A guided vehicle carries a rolling table on two rails. This member lies under one rail and passes its load to the roof frame.

- Spans 598 mm between two steel roof rails, 25 mm square with 2 mm walls, and is welded to both. Its top is flush with theirs.
- A 1 mm cover sheet and then the rail lie on top. Nothing may stand above the top face.
- The rail is held by four M5 screws, at 87 and 261 mm either side of mid-length, on the centre line. They are driven from above, with nothing held from below.
- Load: up to 330 N downward at any one screw.
- Dry indoor use.
- Four a year.

The member has to be weldable, shallow and able to hold threads from one side. I saw it from 25 x 25 x 2 square tube in S235, the same stock as the roof rails, so the tops come flush without packing. It is 598 mm long with square ends.

A 2 mm wall holds only two and a half turns of M5, so each screw gets a blind rivet nut in a 7 mm hole. A small countersink lets its head lie flush under the sheet. The holes are drilled after welding, so that weld shrinkage doesn't shift them against the rail.

The worst section is at an inner hole: 330 x 212 x 386 / 598 = 45 N m. With the hole taken out, the section modulus is about 990 mm3, so the stress is 46 MPa, a fifth of yield.

The model, in OpenSCAD:

```openscad
// Deck tube.

$fn = 96;

BODY_W = 650;
SKIN = 1;
TUBE = 25;
TUBE_WALL = 2;
TUBE_CORNER = 1;  // the corner is the inner radius
FRAME_Y = BODY_W / 2 - SKIN;
CROSS_L = 2 * (FRAME_Y - TUBE);
ROLLER_PITCH = 174;
STATIONS = [for (k = [0:3]) (k - 1.5) * ROLLER_PITCH];
RIVET_NUT = 7;  // hole for an M5 rivet nut
LEAD_IN = 0.5;  // depth of the countersink for a rivet nut's head
eps = 0.01;

module rounded_square(size, r) {
    offset(r = r) square(size - 2 * r, center = true);
}

module box_section() {
    difference() {
        rounded_square(TUBE, TUBE_WALL + TUBE_CORNER);
        rounded_square(TUBE - 2 * TUBE_WALL, TUBE_CORNER);
    }
}

// The room of a flush rivet nut in a wall under z = 0.
module rivet_hole(wall) {
    r = RIVET_NUT / 2;
    rotate_extrude()
        polygon([
            [0, eps], [r + LEAD_IN, eps], [r + LEAD_IN, 0],
            [r, -LEAD_IN], [r, -wall - 1], [0, -wall - 1]
        ]);
}

// Square tube with holes for rivet nuts along its upper wall.
module frame_tube(length, holes = []) {
    difference() {
        rotate([90, 0, 90])
            linear_extrude(height = length, center = true)
                box_section();
        for (x = holes)
            translate([x, 0, TUBE / 2])
                rivet_hole(TUBE_WALL);
    }
}

frame_tube(CROSS_L, STATIONS);
```
